The motor of a magnetically levitated pump sits in an aluminium column, around a two-pole magnet on the shaft. This part carries the motor's winding and its magnetic field.

- Rotor: Ø48 mm over the magnet's sleeve, magnet 36 mm long, 22,020 rpm. It can move 0.15 mm sideways before its touchdown bearings stop it.
- Winding: three-phase, in twelve slots, of 0.8 mm wire. Each slot needs 120 mm² inside a 0.2 mm lining.
- Column: bore Ø110 JS7. It runs at up to 80 °C and can be heated to 130 °C for assembly. The core must stay tight.
- An M5 set screw in the column reaches in to radius 53 mm at 180°.
- Leads: four Ø5 mm passages at radius 47.5 mm, at ±6° and ±18°, in line with those in the magnet cores above and below.
- Distance sleeves, Ø105 to Ø109.9 mm, bear on both end faces.
- Torque: 0.4 N m.
- Output: 400 a year.

At 22,020 rpm the field turns 367 times a second, and solid steel would heat up with eddy currents. I stamp the core from 0.35 mm electrical steel, bond the sheets into a 32 mm stack and grind the outside.

The outside is Ø110.1 mm, +0.022/0, which makes it 0.08 to 0.14 mm tight in the column. Aluminium grows more than steel: 110 x 11.6e-6 x 60 K = 0.077 mm at 80 °C, so the core still holds. A keyway 5.4 mm wide takes the set screw as a second guard against turning.

The Ø50 bore leaves 1 mm around the rotor, well over the 0.15 mm it can move. The slots widen outward from 8.4 to 14.8 mm. This leaves teeth of an even 5.9 mm, so no part of a tooth chokes the field. The slot mouths are 2.2 mm wide, enough to feed in the wire.

Behind the slots 16 mm of steel remains, and the four lead holes go through it.

The model, in build123d:

```python
"""Motor core."""

from math import cos, radians, sin
from build123d import *

CORE_R = 55
TARGET_R = 24
MOTOR_H = 32
SLOTS = 12
LEAD_R = 47.5
LEAD_HOLES = (-18, -6, 6, 18)
LEAD_HOLE_D = 5
CORE_FIT = 0.05
KEY_DEPTH = 2
KEY_WIDTH = 5.4


def polar(r, angle, z=0):
    return Vector(r * cos(radians(angle)), r * sin(radians(angle)), z)


def drill(places, d, depth):
    """Holes that run down the -z of each place."""
    with Locations(*places):
        Cylinder(d / 2, depth, align=(Align.CENTER, Align.CENTER, Align.MAX), mode=Mode.SUBTRACT)


def core_disc():
    """A set screw in the keyway holds the core against turning"""
    with BuildSketch() as disc:
        Circle(CORE_R + CORE_FIT)
        with Locations((-CORE_R, 0)):
            Rectangle(2 * KEY_DEPTH, KEY_WIDTH, mode=Mode.SUBTRACT)
    return disc.sketch


def motor_slots(liner=0):
    with BuildSketch() as slots:
        with PolarLocations(0, SLOTS):
            Polygon((27, -4.2), (39, -7.4), (39, 7.4), (27, 4.2), align=None)
        fillet(slots.vertices(), 1.5)
        if liner:
            offset(amount=-liner)
    return slots.sketch


with BuildPart() as piece:
    with BuildSketch():
        add(core_disc())
        Circle(TARGET_R + 1, mode=Mode.SUBTRACT)
        add(motor_slots(), mode=Mode.SUBTRACT)
        with PolarLocations(26, SLOTS):
            Rectangle(4, 2.2, mode=Mode.SUBTRACT)
    extrude(amount=MOTOR_H)
    drill([polar(LEAD_R, a, MOTOR_H) for a in LEAD_HOLES], LEAD_HOLE_D, MOTOR_H)

result = piece.part
```
